This arm carries one driven wheel of a fogging robot over uneven floors; 400 a year. Sizes are in mm from the pivot axis.

It turns on a 10 pin in a fork 34.2 wide, closed 20 ahead, on bought bushes 12 outside with flanges of 1. The wheel's 16 axle, 14 over its level flats, lies 100 behind and 34.5 up; its cap, below, has 6.6 holes at ±9 across and ±17 along. A coil spring of 27 outside bears down 162 behind, 56.8 up, round an upright M8 rod. A stabiliser bar lies 15.9 inboard of the middle, its M6 screws 58 and 100 behind, 51 up. A 25 buffer, 87 behind and facing down at 69.9, must stop the arm at 5.65° of lift; it droops as far.

Worst load: 350 N at the tyre, 46 outboard, and 12 N m on the axle.

The axle sits well above the pivot, so the arm is cranked: a sloping leg from the pivot, then a level one under the spring. I mill the outline from 31.75 mm aluminium bar and leave the bar's thickness alone. With two bush flanges that fills 33.75 mm of the 34.2 mm fork.

Strength doesn't set the section. The tyre twists it with 350 N × 46 mm = 16 N m, which gives about 2.4 MPa in the full bar and leaves ample room at the holes. The cap's M6 threads do: at ±9 mm they keep 3.9 mm of metal outside them.

The axle seat is 16.1 mm wide and 13.5 mm deep for flats of 14, so the axle stands 0.5 mm proud and the cap clamps it, not the arm. The flats carry the wheel's torque.

The spring sits in a pocket 28 mm wide and 3 mm deep. Under it a 23 × 11 mm slot lets the arm swing round the upright rod. The stabiliser's threads go right through, so one arm fits either side.

CAD program (build123d, mm):

```python
"""Arm. Origin on the pivot."""

import math
from build123d import *

LEAD_IN = 0.5  # chamfer of the bush bore and the axle seat
DOWN = (Align.CENTER, Align.CENTER, Align.MAX)
X = Vector(1, 0, 0)
Y = Vector(0, 1, 0)
SIDES = (1, -1)  # both signs, for mirrored places


def four(dx, dy, x=0, y=0):
    """The corners of a rectangle about (x, y)."""
    return [(x + a * dx, y + b * dy) for a in SIDES for b in SIDES]


WHEEL_D = 165
AXLE_Z, AXLE_D, AXLE_FLATS = WHEEL_D / 2, 16, 14
ARM_BAR = 31.75
ARM_TAIL = 85
ARM_KNEE = 55
ARM_BLEND = 12
PIVOT_Y = -100
PIVOT_Z = 48
SPRING_Y = 62
AXLE_PROUD = 0.5  # so that the cap clamps the axle and not the arm
ARM_RISE = AXLE_Z - AXLE_FLATS / 2 + AXLE_PROUD + ARM_BAR / 2 - PIVOT_Z
BUSH_D = 12
CAP_HOLES = four(9, 17)
SEAT_W = AXLE_D + 0.1
SEAT_DEPTH = AXLE_FLATS - AXLE_PROUD
SPRING_D = 27
SPRING_POCKET = 3
GUIDE_SLOT = (23, 11)
SPRING_SEAT_D = SPRING_D + 1
ROLL_BAR_Z = 91
ROLL_BAR_HOLES = [(y, ROLL_BAR_Z + 8) for y in (-42, 0)]
HEAD_TOP = 1350


def outline(corners, inset=0):
    """A face from corners (x, y) or (x, y, radius); counter-clockwise ones may be moved inward by inset."""
    spots = [Vector(*corner[:2]) for corner in corners]
    moved, radii = [], []
    for k, corner in enumerate(corners):
        come, go = (spots[k] - spots[k - 1]).normalized(), (spots[(k + 1) % len(spots)] - spots[k]).normalized()
        moved.append(spots[k] + Vector(-come.Y - go.Y, come.X + go.X) * (inset / (1 + come.dot(go))))
        radii.append(corner[2] - math.copysign(1, come.cross(go).Z) * inset if len(corner) > 2 else 0)
    face = Face(Wire.make_polygon(moved))
    for spot, radius in zip(moved, radii):
        if radius > 0:
            face = face.fillet_2d(radius, [face.vertices().sort_by_distance(spot)[0]])
    return face


def holes(d, places, plane=Plane.XY, depth=None):
    """Drills the part that is being built: through all, or to a depth under the plane."""
    with Locations(*[plane.location * Pos(*place) for place in places]):
        if depth:
            Cylinder(d / 2, depth, align=DOWN, mode=Mode.SUBTRACT)
        else:
            Hole(d / 2, depth=HEAD_TOP)


def facing(at, way):
    """The place whose z axis points that way."""
    return Plane(at, z_dir=way).location


def arm_side():
    """The arm's outline in y and z, from its pivot."""
    knee = Vector(ARM_KNEE, ARM_RISE)
    with BuildSketch() as sketch:
        SlotCenterPoint(knee / 2, knee, ARM_BAR)
        with Locations(knee):
            Rectangle(ARM_TAIL - PIVOT_Y - ARM_KNEE, ARM_BAR, align=(Align.MIN, Align.CENTER))
        fillet(sketch.vertices().sort_by_distance(knee - Y * ARM_BAR / 2)[0], ARM_BLEND)
    return sketch.face()


def lead_in(d, at, width):
    """Chamfers both mouths of a bore along x, in the part that is being built."""
    with Locations(*[facing((side * width / 2, *at), X * side) for side in SIDES]):
        Cone(d / 2 - LEAD_IN, d / 2 + LEAD_IN, 2 * LEAD_IN, align=DOWN, mode=Mode.SUBTRACT)


axle, spring, low = -PIVOT_Y, SPRING_Y - PIVOT_Y, ARM_RISE - ARM_BAR / 2
flank = [(SEAT_W / 2 + LEAD_IN, 0), (SEAT_W / 2, LEAD_IN), (SEAT_W / 2, SEAT_DEPTH)]
with BuildPart() as part:
    extrude(Plane.YZ * arm_side(), ARM_BAR / 2, both=True)
    holes(BUSH_D, [(0, 0)], Plane.YZ)
    lead_in(BUSH_D, (0, 0), ARM_BAR)
    seat = outline([(axle + side * y, low + z) for side in SIDES for y, z in flank[::side]])  # of the axle's flats
    extrude(Plane.YZ * seat, ARM_BAR, both=True, mode=Mode.SUBTRACT)
    holes(6, [(x, axle + y) for x, y in CAP_HOLES])
    holes(6, [(y - PIVOT_Y, z - PIVOT_Z) for y, z in ROLL_BAR_HOLES], Plane.YZ)
    with BuildSketch(Plane((0, spring, low))):
        SlotOverall(*GUIDE_SLOT, rotation=90)
    extrude(amount=ARM_BAR, mode=Mode.SUBTRACT)
    holes(SPRING_SEAT_D, [(0, spring)], Plane.XY.offset(low + ARM_BAR), SPRING_POCKET)

result = part.part
```
